Design the screw that keeps a transformer coil under pressure. 1440 are needed a year.

Heights count from the top of the steel disc that the screw pushes on. The disc lies in an insulating cup with a 28 mm bore, whose rim stands 5 mm above it. Disc and screw may be 5 mm out of line, and the screw must not ride on the rim. A threaded boss, M24, reaches from 70 to 95 mm, with a clear hole in the beam below it. A lock nut 12 mm thick sits on the boss. The beam's upper flange is at 235 mm, so a spanner comes in from the side.

The coil's paper shrinks in service, and the screw must follow it down by 6 mm with its nut still in place. The nut goes on from above, over the screw's head. Tightening torque is 50 N m, giving up to 18 kN. It works in oil.

Start at the bottom. A full M24 end could shift only 2 mm in the 28 mm cup, so the screw ends in a plain point 18 mm across. That just allows the full 5 mm. The point is 10 mm long, which holds the thread 5 mm above the rim. At 18 kN its chamfered tip sees 18,000 / 201 = 90 MPa, light for C45.

The thread ends at 115 mm. Boss and lock nut reach 107 mm, the screw must sink 6 mm, and the last 2 mm is chamfer, so the nut still has full thread at the end of the travel.

The head is a 17 mm hexagon, 22 mm high. Across its corners it measures 19.6 mm, less than the thread's core, so the lock nut drops over it. The whole screw is 137 mm long, and its top stays 98 mm below the flange.

It is turned and threaded from bar, and the hexagon is milled.

The part in OpenSCAD (millimetres):

```openscad
// Pressing screw.

$fn = 96;

LEAD_IN = 1;
SCREW_D = 24;
SCREW_CHAMFER = 2;
SPANNER = [17, 22];  // across flats, length; 50 N m at most: 18 kN
PRESS_L = 137;
PRESS_POINT = [18, 10];  // diameter, length

eps = 0.01;

shoulder = PRESS_L - SPANNER[1];
start = PRESS_POINT[1];

// Point and threaded length, turned in one profile
module shank() {
    r = SCREW_D / 2;
    point_r = PRESS_POINT[0] / 2;
    rotate_extrude()
        polygon([
            [0, 0],
            [point_r - LEAD_IN, 0],
            [point_r, LEAD_IN],
            [point_r, start],
            [r - SCREW_CHAMFER, start],
            [r, start + SCREW_CHAMFER],
            [r, shoulder - SCREW_CHAMFER],
            [r - SCREW_CHAMFER, shoulder],
            [0, shoulder]
        ]);
}

// Hexagon for the spanner
module hexagon() {
    translate([0, 0, shoulder - eps])
        cylinder(r = SPANNER[0] / 2 / cos(30), h = SPANNER[1] + eps, $fn = 6);
}

union() {
    shank();
    hexagon();
}
```
